Each side of a humanoid robot's waist needs a cover, the same piece left and right, 80 a year, that hides the waist's bending drive and lets its heat out. With y outward from the robot's middle and x and z from the drive's axis, a motor housing of 96 mm diameter, on one side only, ends at y = 148.7, and the frame behind it has its outer face at y = 72 with M3 threads at (±78, -34) and (±46, 28). The waist turns over the pelvis, which reaches y = 128 and has its top at z = -80. The trunk's shell, 113 mm from the middle near the axis and 122 mm at 115 mm above it, is cut out in an arch round the drive; the spot of the arch that comes nearest to the cover lies 67 mm behind the axis, 96 mm above it and at y = 117. This shell bends forward and back about this axis and also rolls 16 degrees to either side, and must never touch the cover, which otherwise takes only knocks from hands and shelves. The robot's controller lets the waist reach the ends of its ranges on only one axis at a time.

A double-curved dome at 80 pieces a year is a case for sintered PA12, which needs no mould; it is filled and painted. The wall is 2.5 mm. The dome is about 200 mm long, has its underside 2 mm above the pelvis and ends at y = 153.5. It clears the motor housing by 2.3 mm in the middle of its end and by about 1.4 mm at the housing's lower rim, where the dome already curves in. An end 1 mm further in would leave only about 0.4 mm there, and sintering can use that up.

The rolling trunk decides the inner edge. At 87 mm above the axis, 16 degrees move the shell outward by 87 × sin 16° = 24 mm. So the edge lies at y = 117 low down and slopes out to about 143 higher up.

The arch sets the upper corners of this cut, at y = 141 and 144. At full roll its spot 67 mm behind the axis comes to y = 117 × cos 16° + 96 × sin 16° = 138.9 and z = 96 × cos 16° - 117 × sin 16° = 60.0, and would pass an edge 3 mm further in by only about 0.3 mm. Sintered and painted parts of this size can be out by more, so the shell could touch. The corners as they are leave about 2 mm with the trunk upright.

With the trunk bent as well, this edge is not enough. At full roll and 20 degrees forward, the spot of the arch 83 mm ahead of the axis, 79 mm above it and at y = 114 comes to y = 132, 93 mm ahead and 14 mm above, which is inside the cover's wall. So the controller must allow less roll the further the waist bends, and these limits must be worked out with the cover in the model before the robot moves.

The sloping edge leaves the cover's wall far from the frame. Four round bosses of 9.6 mm bridge the gap back to y = 72. The M3 heads lie deep in them on feet of 2 mm, where they press on the frame and don't bend the shell. An opening 68 mm wide in the underside lets air reach the motor.

The part in CadQuery (millimetres):

```python
"""Hip cover."""

import math
import cadquery as cq

CLEAR = {2: 2.4, 2.5: 2.9, 3: 3.4, 4: 4.5, 5: 5.5, 6: 6.6, 8: 9}
SINK = {2: 4.4, 2.5: 5.1, 3: 6.1, 4: 7.8, 5: 9.5, 6: 11, 8: 14.5}

PLATE = 10  # thickness of the link plate that carries it
NOSE = PLATE + 1
CRADLE_END = 61
MOUNT_OFF = CRADLE_END + NOSE
HIP_COVER_SCREWS = [(78, -34), (-78, -34), (46, 28), (-46, 28)]
TRUNK_WALL = 2.5
HIP_COVER = [(99, -78, 10), (99, 87, 97)]
HIP_DOME = [(104, 99), (120, 99), (135, 98), (144, 94), (150, 83), (152.5, 65), (153.5, 44)]  # y, half length
BOSS_FOOT = 2


def side(y=0):
    """Sketch axes x and z; it faces -y."""
    return cq.Workplane("XZ", origin=(0, y, 0))


def even(rows, count=14):
    """Rows at even steps, on curves that pass through the given ones and never overshoot them."""
    steps = [math.hypot(b[0] - a[0], b[1] - a[1]) for a, b in zip(rows, rows[1:])]
    rates = [[(v - u) / h for u, v in zip(a, b)] for a, b, h in zip(rows, rows[1:], steps)]
    slopes = [rates[0], *([2 * p * q / (p + q) if p * q > 0 else 0 for p, q in zip(a, b)] for a, b in zip(rates, rates[1:])), rates[-1]]
    run, out = [sum(steps[:i]) for i in range(len(steps) + 1)], []
    for i in range(count):
        s = i * run[-1] / (count - 1)
        k = min(sum(r <= s for r in run), len(steps)) - 1
        t, h = (s - run[k]) / steps[k], steps[k]
        out.append([
            (1 + 2 * t) * (1 - t) ** 2 * a + t * (1 - t) ** 2 * h * p + t * t * (3 - 2 * t) * b + t * t * (t - 1) * h * q
            for a, b, p, q in zip(rows[k], rows[k + 1], slopes[k], slopes[k + 1])
        ])
    return out


def posts(d, length=150, start=0):
    """Round bars along the cover's screws."""
    return side(MOUNT_OFF + start).pushPoints(HIP_COVER_SCREWS).circle(d / 2).extrude(-length)


def arch(y, half, wall):
    """Outline of the dome at y, with rounded corners."""
    f = half / HIP_COVER[0][0]
    (x, z0, r0), (_, z1, r1) = [
        (f * u - wall, f * v - math.copysign(wall, v), max(f * r - wall, 1)) for u, v, r in HIP_COVER
    ]
    c = 1 - math.sqrt(0.5)
    return (
        side(y - wall)
        .moveTo(x - r0, z0)
        .threePointArc((x - c * r0, z0 + c * r0), (x, z0 + r0))
        .lineTo(x, z1 - r1)
        .threePointArc((x - c * r1, z1 - c * r1), (x - r1, z1))
        .lineTo(r1 - x, z1)
        .threePointArc((c * r1 - x, z1 - c * r1), (-x, z1 - r1))
        .lineTo(-x, z0 + r0)
        .threePointArc((c * r0 - x, z0 + c * r0), (r0 - x, z0))
        .close()
        .val()
    )


def dome(wall):
    return cq.Workplane(obj=cq.Solid.makeLoft([arch(y, half, wall) for y, half in even(HIP_DOME, 13)]))


cover = dome(0).cut(dome(TRUNK_WALL).cut(posts(10)))
cover = cover.cut(
    cq.Workplane("YZ")
    .polyline([(100, -90), (117, -90), (117, 12), (141, 44), (144, 100), (100, 100)])
    .close()
    .extrude(120, both=True)
)
cover = cover.union(posts(9.6, 66))

# clearance holes through the feet of bosses, and the wells in which the heads lie
cover = cover.cut(posts(SINK[3] + 0.4, start=BOSS_FOOT)).cut(posts(CLEAR[3], BOSS_FOOT + 1))

# air for the waist's pitch module
cover = cover.cut(
    cq.Workplane("XY", origin=(0, 0, -55))
    .moveTo(0, (90 + 141) / 2)
    .rect(68, 141 - 90)
    .extrude(-30)
    .edges("|Z")
    .fillet(4)
)

result = cover
```
